Two equal fingers screw onto the jaws of a parallel gripper and hold parts 45 to 50 mm wide, of up to 0.5 kg. Distances are from the gripper's centre line with the jaws fully closed. Each jaw offers a face from 9 to 22 mm out, 7 mm wide and 2 mm proud of the gripper's body, with two M3 threads 7 deep at 12.5 and 18.5. From there each jaw opens outward by 6 mm and closes with 70 N. The parts must be reached down to 35 mm below the jaw face. Dry hall; 400 fingers a year.

The gripping faces go at 21.5 from the centre. They then stand 43 apart when closed and 55 when open, which spans parts of 45 to 50 with some travel left to build up force.

That makes an L: a foot 8 thick on the jaw and a leg 35 long, both 22 wide for a steady hold. The leg is 5.5 thick. With 70 N at its tip, 27 below the foot, it sees 70 × 27 / (22 × 5.5² / 6) = 17 MPa and bends by about 0.02 mm, so 6061 is ample. Its outer corners are bevelled by about 5, which helps it in beside neighbouring parts.

The outer screw's head reaches to 21.25, only 0.25 from the leg, so the inside corner must be sharp. I mill the outline with the finger on its side, then stand it on its foot to clear that corner and drill the two holes.

The model, in CadQuery:

```python
"""Finger, drawn tip up: x is measured from the gripper's centre line with the jaws closed, and z from the jaw face toward the tip, which points down in use."""

import cadquery as cq

CLEARANCE = {3: 3.4, 4: 4.5, 5: 5.5, 6: 6.6}

# gripper
jaw = (9, 22)
holes = (12.5, 18.5)

# finger
wide = 22
inner = 21.5
outer = 27
foot = 8
long = 35
bevel = 5

section = [
    (jaw[0], 0),
    (outer - bevel, 0),
    (outer, bevel),
    (outer, long - bevel),
    (inner + 1, long),
    (inner, long),
    (inner, foot),
    (jaw[0], foot),
]
part = cq.Workplane("XZ").polyline(section).close().extrude(wide / 2, both=True)

screws = (
    cq.Workplane("XY")
    .pushPoints([(x, 0) for x in holes])
    .circle(CLEARANCE[3] / 2)
    .extrude(foot)
)

result = part.cut(screws)
```
